- Yearly number: 10,000.
- Closes the encoder space at the back of a servo motor and carries the signal socket on top.
- Datum: the seat on the rear shield, and the shaft axis; sizes run backward from the seat.
- Rear shield: spigot 69.96, 5 long, with an O-ring; M4 threads at (37, 21.5) and each quarter turn; pan heads 8 mm across.
- Inside: parts out to radius 31.5 near the seat; encoder 37 mm across; shaft tail ends 38.8 back.
- Socket facing up, centred 21 back: flange 38 square, M3 screws on a 31 square, a tail 25 across and 4 deep under the flange, solder cups 8 mm below the flange. Its 1.5 mm gasket works at 1.15.
- Fifteen thin wires lie folded beneath the socket, up to 41 above the axis.
- Length limit 49: the motor's body ends 241 behind its mounting face, and the seat lies 192 behind it. Coolant spray, IP65.

A thin cup with a heavy corner for the socket suits pressure die casting in A380. The core forms the room inside, and one slide forms the socket's well.

The wall is about 3.5 mm round the side and 3 mm at the end, and the cup is 49 mm long, which leaves 7 mm behind the shaft tail. Its mouth is bored to 70.1 mm over the spigot, and a cone behind the bore blends into the cast wall.

The socket boss tops out at 53.5 mm above the axis, so the solder cups end above the folded wires. The well is a cross, 33 by 28 mm, that leaves a post for each M3 screw. Four stops 1.15 mm high set the gasket's squeeze. One M4 head would foul the boss, which is notched to pass it by at least 0.5 mm. A small pocket cores out the boss's thickest corner. Short fins run along the pull, with 0.6 degrees of draft.

The model, in build123d:

```python
"""Encoder cover.

The seat lies at z = 0 on the shaft's axis, with the cup toward -z and the socket toward +y.
Sizes that end in _Z are measured along the axis from the motor's mounting face, 192 in front of the seat.
"""

from functools import cache
from math import cos, radians, sin, sqrt, tan
from build123d import *

COVER_STOCK = 0.5
DRAFT, CORE_DRAFT, FIN_DRAFT = 1, 2, 0.6
CAST_R = 1.2
LEAD_IN = 0.5
TAP_DRILL = {3: 2.5, 4: 3.3, 5: 4.2, 6: 5.0}
PITCH = {3: 0.5, 4: 0.7, 5: 0.8, 6: 1.0, 8: 1.25}
CLEARANCE = {3: 3.4, 4: 4.5, 5: 5.5}
DRILL_POINT = 140
BODY_L = 241
FLANGE_T = 14
HOUSING_L = 164
HOUSING_END_Z = -FLANGE_T - HOUSING_L
REAR_T, PAD_T = 12, 2
COVER_SPIGOT_D, COVER_SPIGOT_L = 70, 5
COVER_Z = HOUSING_END_Z - REAR_T - PAD_T
COVER_L = BODY_L + COVER_Z
COVER_AF, COVER_LOBE_W, COVER_CORNER_R, COVER_BASE_T = 84, 54, 44, 8
CUP_D, CUP_END_D, COVER_WALL = 75.5, 73.5, 3
COVER_FIN_L, COVER_FIN_T, COVER_RIB_W = 38, 2.2, 16
COVER_FINS = (13.6, -13.6, -19.5, -25.4)
COVER_SCREW_AT = (37, 21.5)
BOSS_TOP, BOSS_L, NOTCH_X, NOTCH_TOP = 53.5, 41.5, -16.5, 41.5
ENCODER_SOCKET_Z = -213
PEDESTAL = 41
WELL, WELL_ARM, NARROW_WELL = 33, 23, 28
GASKET_GAP = 1.15
STOP_D = 5.2  # the sockets are screwed down on four stops, which set their gasket's squeeze
SOCKET_HOLES = 31
SOCKET_THREAD = 8.5
UP = (Align.CENTER, Align.CENTER, Align.MIN)
DOWN = (Align.CENTER, Align.CENTER, Align.MAX)


def turned(point, angle):
    """The point turned about the origin."""
    c, s = cos(radians(angle)), sin(radians(angle))
    return point[0] * c - point[1] * s, point[0] * s + point[1] * c


def quarters(point):
    return [turned(point, 90 * k) for k in range(4)]


def corners(dx, dy):
    return [(dx, dy), (-dx, dy), (-dx, -dy), (dx, -dy)]


def lean(length, angle):
    return length * tan(radians(angle))


def outline(points, plane=Plane.XY):
    """A face through the points; a third number rounds that corner."""
    with BuildSketch() as sketch:
        with BuildLine():
            Polyline([p[:2] for p in points], close=True)
        make_face()
        for x, y, radius in (p for p in points if len(p) == 3):
            fillet(sketch.vertices().sort_by_distance((x, y, 0))[0], radius)
    face = sketch.sketch.face()
    return plane * (face if face.normal_at().Z > 0 else -face)


def half_section(points):
    """A face through points (radius, z), to be revolved."""
    return outline(points, Plane.XZ)


def drafted(profile, start, end, angle, edge=0):
    """A prism from z = start to z = end, which narrows by the draft angle on its way; edge rounds its end."""
    with BuildPart() as prism:
        pull = (0, 0, 1 if end > start else -1)
        extrude(Pos(0, 0, start) * profile, abs(end - start), dir=pull)
        draft(prism.faces().filter_by(Plane.XY, reverse=True), Plane((0, 0, start), z_dir=pull), angle)
        if edge:
            fillet(prism.edges().group_by(Axis((0, 0, 0), pull))[-1], edge)
    return prism.part


def cross_outline(across, arm, radius):
    """Four square lobes on a round core."""
    with BuildSketch() as sketch:
        Circle(radius)
        Rectangle(across, across, mode=Mode.INTERSECT)
        Rectangle(across, arm)
        Rectangle(arm, across)
        fillet(sketch.vertices(), CAST_R)
    return sketch.sketch


def drill_depth(size, thread):
    return thread + 3 * PITCH[size]


def tapped_hole(size, thread):
    """A blind tapped hole from z = 0 down, with the drill's point."""
    core, depth = TAP_DRILL[size] / 2, drill_depth(size, thread)
    with BuildPart() as hole:
        revolve(half_section([(0, 0), (size / 2, 0), (size / 2, -thread), (core, -thread), (core, -depth),
                              (0, -depth - lean(core, 90 - DRILL_POINT / 2))]), Axis.Z)
    return hole.part


COVER_SCREW_POINTS = quarters(COVER_SCREW_AT)
SOCKET_SCREW_POINTS = corners(SOCKET_HOLES / 2, SOCKET_HOLES / 2)


def well_outline(long, wide):
    """The room under a socket: a cross that leaves a post for each screw."""
    a, b, arm = long / 2, wide / 2, WELL_ARM / 2
    quarter = [(a, arm), (arm, arm), (arm, b)]
    points = [(sx * x, sy * y) for sx, sy in corners(1, 1) for x, y in quarter[::sx * sy]]
    return outline([(x, y, CAST_R) for x, y in points])


def socket_stop():
    with BuildPart() as stop:
        Cone(STOP_D / 2, STOP_D / 2 - 0.1, GASKET_GAP, align=UP)
    return stop.part


BOSS_PLANE = Plane((0, BOSS_TOP, ENCODER_SOCKET_Z - COVER_Z), x_dir=(0, 0, 1), z_dir=(0, 1, 0))
WELL_DEPTH, RELIEF_POCKET_AT = 26, (18, 37)
COVER_REGISTER = [(COVER_SPIGOT_D / 2 + LEAD_IN + 0.05, 0), (COVER_SPIGOT_D / 2 + 0.05, -2 * LEAD_IN),
                  (COVER_SPIGOT_D / 2 + 0.05, -COVER_SPIGOT_L - 0.5), (COVER_SPIGOT_D / 2 - 1.45, -COVER_SPIGOT_L - 2)]


@cache
def cover_room():
    """What the core forms."""
    mouth, depth = COVER_SPIGOT_D / 2 - COVER_STOCK, COVER_L - COVER_WALL
    with BuildPart() as room:
        revolve(half_section([(0, 0), (mouth, 0), (mouth - lean(depth, 1.5), -depth, 2), (0, -depth)]), Axis.Z)
    return room.part


@cache
def cover_well():
    """What the slide forms."""
    return BOSS_PLANE * drafted(well_outline(WELL, NARROW_WELL), 0, -WELL_DEPTH, CORE_DRAFT)


@cache
def cover_casting():
    room, well, stop = cover_room(), cover_well(), socket_stop()
    tip, half = COVER_AF / 2 - 0.3, PEDESTAL / 2
    with BuildPart() as cover:
        add(drafted(cross_outline(COVER_AF, COVER_LOBE_W, COVER_CORNER_R), 0, -COVER_BASE_T, DRAFT))
        revolve(half_section([(0, -COVER_BASE_T), (CUP_D / 2, -COVER_BASE_T), (CUP_END_D / 2, -COVER_L, CAST_R), (0, -COVER_L)]), Axis.Z)
        # on each side a broad rib and four fins; on top the socket's boss leaves room for one fin
        for angle in (0, 90, 180, 270):
            ribs = [(COVER_FINS[-1], COVER_FIN_T)] if angle == 90 else [(0, COVER_RIB_W), *((at, COVER_FIN_T) for at in COVER_FINS)]
            for at, width in ribs:
                root = sqrt((CUP_END_D / 2 - 1) ** 2 - (abs(at) + width / 2) ** 2)
                rib = outline([(root, at - width / 2), (tip, at - width / 2, 0.8), (tip, at + width / 2, 0.8), (root, at + width / 2)])
                add(Rot(0, 0, angle) * drafted(rib, -COVER_BASE_T, -COVER_FIN_L, FIN_DRAFT, 0.3))
        # the boss, notched over the screw beside it
        boss = [(half, 26), (half, BOSS_TOP + 1), (-half, BOSS_TOP + 1), (-half, NOTCH_TOP, 0.8), (NOTCH_X, NOTCH_TOP, CAST_R), (NOTCH_X, 26)]
        add(drafted(outline(boss), 0, -BOSS_L, FIN_DRAFT))
        with Locations((0, BOSS_TOP, 0)):
            Box(PEDESTAL + 2, 2, COVER_L, align=(Align.CENTER, Align.MIN, Align.MAX), mode=Mode.SUBTRACT)
        add(room, mode=Mode.SUBTRACT)
        add(well, mode=Mode.SUBTRACT)
        with Locations(BOSS_PLANE):
            with Locations(*SOCKET_SCREW_POINTS):
                add(stop)
        with Locations(RELIEF_POCKET_AT):  # cores out the boss's heavy corner
            Cone(1.7, 2, 5.5, align=DOWN, mode=Mode.SUBTRACT)
    return cover.part


casting, thread = cover_casting(), tapped_hole(3, SOCKET_THREAD)
with BuildPart() as cover:
    add(casting)
    revolve(half_section([(0, 0), *COVER_REGISTER, (0, COVER_REGISTER[-1][1])]), Axis.Z, mode=Mode.SUBTRACT)
    with Locations(*COVER_SCREW_POINTS):
        Hole(CLEARANCE[4] / 2, COVER_BASE_T)
    with Locations(BOSS_PLANE.offset(GASKET_GAP)):
        with Locations(*SOCKET_SCREW_POINTS):
            add(thread, mode=Mode.SUBTRACT)

result = cover.part
```
